One part has to hold a servo's motor and an intermediate gear on the same axis, with z = 0 on the upper face of a plastic floor that has a 5 mm hole through its 1.6 mm thickness. From below comes the motor's nose, 3.5 mm across and ending at z = -0.6, then its pinion, 2.52 mm across, up to z = 1.05. A wheel 9.68 mm across, centred 5.7 mm to one side, meshes with that pinion at z = 0.25 to 0.85 and has to be lowered in from above. The intermediate gear's 0.99 mm journal reaches down to z = 1.25 and its hub sits at 2.25, with about 30 N sideways at stall. Production is 10,000 a year.

Centring both neighbours in one piece takes the plastic floor out of the tolerance between them. I turn it from C360 brass: spigot, motor seat and bore come from one chucking, so they share an axis, and brass is a good bearing for the small steel journal.

The spigot is 5.04 mm across and 1.5 mm long, pressed in up to a 6 mm shoulder. Inside, a 3.51 mm seat takes the motor's nose, a 3 mm chamber clears the pinion, and above it a 1 mm bore carries the gear. Between the chamfers the journal bears on about 0.65 mm of it, so 30 N is about 46 MPa. The top, at 2.2 mm, is the gear's thrust face and leaves 0.05 mm for grease.

The wheel's tips come within 0.86 mm of the axis. A flat milled 0.8 mm from the axis lets the wheel pass down, and since the pinion's radius is 1.26 mm, the same cut opens the window through which they mesh.

The part in FreeCAD (millimetres):

```python
"""Gear tower. It centres the motor's nose, covers the motor pinion and carries the second gear on the same axis; its shoulder is z = 0."""

import FreeCAD as App
import Part
from FreeCAD import Vector

DECK_Z = 16.8
END_PLAY = 0.1
PIN_PLAY = 0.01
TOWER_GRIP = 0.04
EDGE = 0.1
TOWER_D, TOWER_H, TOWER_SEAT_D, TOWER_SPIGOT_L = 6, 2.2, 5, 1.5
TOWER_FLAT, TOWER_ROOM_D, TOWER_ROOM_H, TOWER_BORE = 0.8, 3, 1.2, 1
RELIEF = 0.15
MOTOR_L = 12
MOTOR_Z = 3.2
MOTOR_NOSE_D = 3.5
MOTOR_NOSE_H = 1
UNDER_DECK = MOTOR_Z + MOTOR_L
TOWER_NOSE_D, TOWER_NOSE_H = MOTOR_NOSE_D + PIN_PLAY, UNDER_DECK + MOTOR_NOSE_H + END_PLAY - (DECK_Z - TOWER_SPIGOT_L)


def lead_in(part, bore, z, size=EDGE, down=False):
    """Chamfers the mouth of a bore that runs up from z, or down from it."""
    return part.cut(Part.makeCone(bore / 2 + size, bore / 2, size, Vector(0, 0, z), Vector(0, 0, -1 if down else 1)))


bottom = Vector(0, 0, -TOWER_SPIGOT_L)

spigot = Part.makeCylinder((TOWER_SEAT_D + TOWER_GRIP) / 2, TOWER_SPIGOT_L, bottom)
spigot = spigot.makeChamfer(2 * EDGE, [e for e in spigot.Edges if e.CenterOfMass.z < -TOWER_SPIGOT_L + EDGE])
tower = Part.makeCylinder(TOWER_D / 2, TOWER_H).fuse(spigot)

tower = tower.cut(Part.makeCylinder(TOWER_ROOM_D / 2, TOWER_SPIGOT_L + TOWER_ROOM_H, bottom))
tower = tower.cut(Part.makeCylinder(TOWER_NOSE_D / 2, TOWER_NOSE_H, bottom))
tower = lead_in(tower, TOWER_NOSE_D, -TOWER_SPIGOT_L, 2 * EDGE)

tower = tower.cut(Part.makeCylinder(TOWER_BORE / 2, TOWER_H))
tower = lead_in(tower, TOWER_BORE, TOWER_H, RELIEF, down=True)

# The flat lets the first wheel pass down, and opens the window for its mesh
tower = tower.cut(Part.makeBox(TOWER_D, TOWER_D, TOWER_H, Vector(-TOWER_FLAT - TOWER_D, -TOWER_D / 2, 0)))

result = tower.removeSplitter()
Part.show(result)
```
